This shell closes the back of a robot figure's dress at the waist, above and partly under two side panels that lap over it; 300 a year, painted, indoors, loaded only by its own weight and passing hands. Heights are from the floor and depths from the robot's upright axis: it meets the front shell at its widest, in a plane 18 mm behind the axis, and the dress there is 288 mm wide at 820 mm height, 242 at 900 and 206 at 1,005, reaching back 173, 146 and 120 mm. The panels' edge climbs from about 850 mm at the sides to 970 at the back, 12 mm magnets on them need a hold 50 mm back at 812, and a hatch of 190 x 146 mm, centred at 874 with M4 screws 84 mm to each side, covers a service opening. Two lugs glued to the shell's inside, 50 mm back, hang it from a steel plate whose underside is at 921 mm.

The waist narrows and flares again, so the shell can't be drawn upward. Seen from behind it has no undercut, because it ends at its widest line. I form it in ABS in a hollow mould, with a plug that pushes the warm sheet in, and draw it out forward; 300 a year doesn't pay for an injection tool of this size. The mould sets the outside, which must stay 0.2 mm under the panels and the hatch; formed over a plug, a wall that came out thicker would lift them.

The wall is 3.5 mm, just enough for the 3.4 mm barrels of brass inserts that take the hatch screws. That is the wall after forming. The mould's wall and its two ends measure about 1,760 cm2 and its opening 660, so the sheet must start at about 3.5 x 1,760 / 660 = 9.3 mm. The wall at the insert holes is still to be measured on the first shells: with less than 3.4 mm there the barrels stand proud under the hatch, and the sheet must be thicker. Where the wall comes out over 3.5 mm at the insert and magnet holes, it is milled back from inside. The service opening is 19 mm smaller than the hatch all round. That leaves a lip for the inserts, which sit 11 mm in from the hatch's edge.

The lower edge is at 780 mm, well under the panels, so there is wall around the magnets. Each magnet gets a 15 mm hole, through which it reaches a steel disc bonded behind. The top edge is an arc of 260 mm radius that peaks at 1,050 mm in the middle of the back. At the front joint 0.075 mm is left for the seam.

The part in CadQuery (millimetres):

```python
"""Waistband."""

import math
from functools import cache
from itertools import accumulate
import cadquery as cq

PARTING_Y = 18
SKIRT_ROWS = [
    (5, 250, -252, PARTING_Y, 250, 2.08, 1.92),
    (90, 258, -260, PARTING_Y, 258, 2.08, 1.92),
    (190, 259, -261, PARTING_Y, 259, 2.08, 1.92),
    (380, 245, -250, PARTING_Y, 254, 2.06, 1.94),
    (520, 222, -224, PARTING_Y, 240, 2.02, 1.98),
    (680, 184, -173, PARTING_Y, 213, 2, 2.05),
    (820, 144, -114, PARTING_Y, 173, 2, 2.2),
    (900, 121, -77, PARTING_Y, 146, 2, 2.35),
    (965, 106, -47, PARTING_Y, 124, 2, 2.5),
    (1005, 103, -33, PARTING_Y, 120, 2, 2.55),
    (1060, 109, -28, PARTING_Y, 127, 2, 2.55),
]
SKIRT_WALL = 3.5
LAP = 0.2  # the gap under the white side panels, where they lap over the front shell and the waistband
MAGNET_HOLE = 15
MAGNET_AT = (50, 812)
WHITE = -LAP - SKIRT_WALL  # the outside of these panels, as an inset
BAND_LOW_Z = 780
BAND_BACK_Z = 1050
BAND_R = 260
SEAM_GAP = 0.075
UPPER_HATCH = (190, 146, 58, 874)
HATCH_LIP = 19
HATCH_SCREW_IN = 11
INSERT_HOLE = 5.5
SIDES = (1, -1)


def even(rows, count, spans):
    """Rows at even steps, on curves that pass through the given ones without overshoot. spans: the distance between two rows."""
    steps = [spans(a, b) for a, b in zip(rows, rows[1:])]
    rates = [[(v - u) / h for u, v in zip(a, b)] for a, b, h in zip(rows, rows[1:], steps)]
    slopes = [rates[0], *([2 * p * q / (p + q) if p * q > 0 else 0 for p, q in zip(a, b)] for a, b in zip(rates, rates[1:])), rates[-1]]
    starts, out = [0, *accumulate(steps)], []
    for i in range(count):
        s = i * starts[-1] / (count - 1)
        k = max(j for j in range(len(steps)) if starts[j] <= s)
        t, h = (s - starts[k]) / steps[k], steps[k]
        out.append([(1 + 2 * t) * (1 - t) ** 2 * a + t * (1 - t) ** 2 * h * p + t * t * (3 - 2 * t) * b + t * t * (t - 1) * h * q
                    for a, b, p, q in zip(rows[k], rows[k + 1], slopes[k], slopes[k + 1])])
    return out


def upright_rings(rows, count, around):
    """Level rings of points through the rows of an upright shell."""
    rings = []
    for z, half, front, mid, back, full_front, full_back in even(rows, count, lambda a, b: math.hypot(b[0] - a[0], b[1] - a[1])):
        ring = []
        for k in range(around):
            turn = math.tau * (k / around + 3 / 8)
            u, v = math.cos(turn), math.sin(turn)
            n = full_back if v > 0 else full_front
            size = (abs(u) ** n + abs(v) ** n) ** (1 / n)
            ring.append(cq.Vector(half * u / size, mid + (back - mid if v > 0 else mid - front) * v / size, z))
        rings.append(ring)
    return rings


def skin(rings, inset=0.0):
    """The solid through the rings, or through the surface that lies inset within them."""
    last, wires = len(rings) - 1, []
    girth = rings[last // 3]
    spacing = [0, *accumulate((b - a).Length for a, b in zip(girth, girth[1:] + girth[:1]))]
    for i, ring in enumerate(rings):
        before, after = rings[max(i - 1, 0)], rings[min(i + 1, last)]
        middle = sum(ring, cq.Vector()) * (1 / len(ring))
        normals = [(ring[(j + 1) % len(ring)] - ring[j - 1]).cross(after[j] - before[j]).normalized() for j in range(len(ring))]
        outward = math.copysign(1, sum(n.dot(p - middle) for n, p in zip(normals, ring)))
        points = [p - n * (outward * inset) for p, n in zip(ring, normals)]
        if i in (0, last):  # the two ends stay flat
            axis = (ring[0] - middle).cross(ring[len(ring) // 4] - middle).normalized()
            level = sum(p.dot(axis) for p in points) / len(points)
            points = [p - axis * (p.dot(axis) - level) for p in points]
        wires.append(cq.Wire.assembleEdges([cq.Edge.makeSpline(points, periodic=True, parameters=spacing)]))
    return cq.Solid.makeLoft(wires)


@cache
def skirt_body(inset=0.0):
    return skin(upright_rings(SKIRT_ROWS, 30, 24), inset)


def on_body(body, start, direction):
    """Where the ray from within leaves a sculpted body, and the normal of its wall there."""
    start, direction = cq.Vector(*start), cq.Vector(*direction)
    inside = cq.Edge.makeLine(start, start + direction * 600).intersect(body)
    point = max((v.Center() for v in inside.Vertices()), key=lambda p: p.dot(direction))
    return point, outer_face(body).normalAt(point)


def outer_face(body):
    return next(f for f in body.Faces() if f.geomType() != "PLANE")


def hatch_opening(hatch, grow=0.0):
    width, height, radius, z = hatch
    return (
        cq.Workplane("XZ", origin=(0, 0, z))
        .rect(width + 2 * grow, height + 2 * grow)
        .extrude(-200)
        .edges("|Y")
        .fillet(radius + grow)
    )


def band_top():
    """The room of all above the waistband."""
    disc = cq.Workplane("XZ", origin=(0, 0, BAND_BACK_Z - BAND_R)).circle(BAND_R).extrude(-200)
    return cq.Workplane("XZ", origin=(0, 0, BAND_BACK_Z)).rect(280, 120).extrude(-200).cut(disc)


def bore(place, d, reach=12):
    """The room of a hole through a thin wall."""
    point, normal = place
    return cq.Solid.makeCylinder(d / 2, 2 * reach, point - normal * reach, normal)


def magnet_places():
    """Where the magnets at the waistband sit, one on each side."""
    y, z = MAGNET_AT
    return [on_body(skirt_body(), (0, y, z), (side, 0, 0)) for side in SIDES]


def waistband_holes():
    return [(place, INSERT_HOLE) for place in hatch_screws(UPPER_HATCH)] + [(place, MAGNET_HOLE) for place in magnet_places()]


def hatch_screws(hatch):
    """Where the screws of a hatch sit, square to its wall."""
    width, height, radius, z = hatch
    return [on_body(skirt_body(WHITE), (side * (width / 2 - HATCH_SCREW_IN), 0, z), (0, 1, 0)) for side in SIDES]


band = (
    cq.Workplane("XY", origin=(0, PARTING_Y + SEAM_GAP, BAND_LOW_Z))
    .box(600, 400, BAND_BACK_Z + 2 - BAND_LOW_Z, centered=(True, False, False))
    .intersect(cq.Workplane(obj=skirt_body()))
    .cut(cq.Workplane(obj=skirt_body(SKIRT_WALL)))
    .cut(band_top())
    .cut(hatch_opening(UPPER_HATCH, -HATCH_LIP))
)
for place, d in waistband_holes():
    band = band.cut(cq.Workplane(obj=bore(place, d)))

result = band
```
